- The craft is a small racing quadcopter. Six of these posts hold its battery deck above the power board.
- Datum: the post's lower end, which stands on the board. The deck's underside must lie 25 mm above it.
- From below, an M3 screw stands 5.5 mm into the post. From above, another reaches 6 mm in.
- Free room round the axis: 8 mm in diameter, because wires and screw heads are near.
- Load: the battery presses on the deck with 10 N at full thrust, in the worst case on one post. Crashes load it far harder, up to what the screws stand.
- Both screws are undone often for repairs.
- 9,000 a year.

The 10 N hardly counts; the post should outlast its screws. With an M3 thread inside a hexagon 5.5 mm across flats, 19.1 mm² of metal is left. In 6061-T6 that yields at about 19.1 × 276 = 5.3 kN, while an M3 screw of class 8.8 reaches its proof load at 2.9 kN. So 5.5 mm is enough, and at 5.5 / cos 30° = 6.4 mm over its corners it stays inside the 8 mm room.

I turn it from hexagon bar, which gives square ends and a true 25 mm length in one simple piece. Each end is drilled 10 mm deep and tapped for 8 mm, so neither screw can bottom before its head is tight. The drill points still leave 3.5 mm of solid metal in the middle. A chamfer on each end, 0.3 mm in from the flats and turned right over the corners, keeps the rim from marking the board or the deck. It leaves an end face 4.9 mm across, whose 11.8 mm² round the thread still bear 3.3 kN.

The hexagon is there for the repairs. A smooth round would be lighter, but no spanner could hold it while a screw is undone. It could turn with that screw and loosen the other one instead. The 5.5 mm spanner for M3 nuts holds this post.

CAD program (FreeCAD, mm):

```python
"""Deck post."""

import FreeCAD as App
import Part
from FreeCAD import Vector
from math import cos, radians, sin, tan

DECK_POST_L = 25
POST_FLATS, POST_TAP, POST_DRILL, POST_CHAMFER = 5.5, 8, 10, 0.3  # hexagon bar, so that a spanner can hold the post


def tapped_hole(d, pitch, tap, drill):
    """A blind tapped hole that runs up from z = 0, with the drill's point."""
    core = (d - pitch) / 2
    thread = Part.makeCylinder(d / 2, tap)
    bore = Part.makeCylinder(core, drill)
    point = Part.makeCone(core, 0, core * tan(radians(31)), Vector(0, 0, drill))
    return thread.multiFuse([bore, point]).removeSplitter()


length = DECK_POST_L
face = POST_FLATS / 2 - POST_CHAMFER  # radius of the end faces

corner = POST_FLATS / 2 / cos(radians(30))
points = [Vector(corner * cos(radians(a)), corner * sin(radians(a)), 0) for a in range(0, 360, 60)]
part = Part.Face(Part.makePolygon(points + points[:1])).extrude(Vector(0, 0, length))

# the chamfers are turned, so they run right over the corners
turned = Part.makeCylinder(face + 1, length - 2, Vector(0, 0, 1)).multiFuse([
    Part.makeCone(face, face + 1, 1),
    Part.makeCone(face + 1, face, 1, Vector(0, 0, length - 1)),
]).removeSplitter()
part = part.common(turned)

hole = tapped_hole(3, 0.5, POST_TAP, POST_DRILL)
part = part.cut([hole, hole.mirror(Vector(0, 0, length / 2), Vector(0, 0, 1))])

result = part.removeSplitter()
Part.show(result)
```
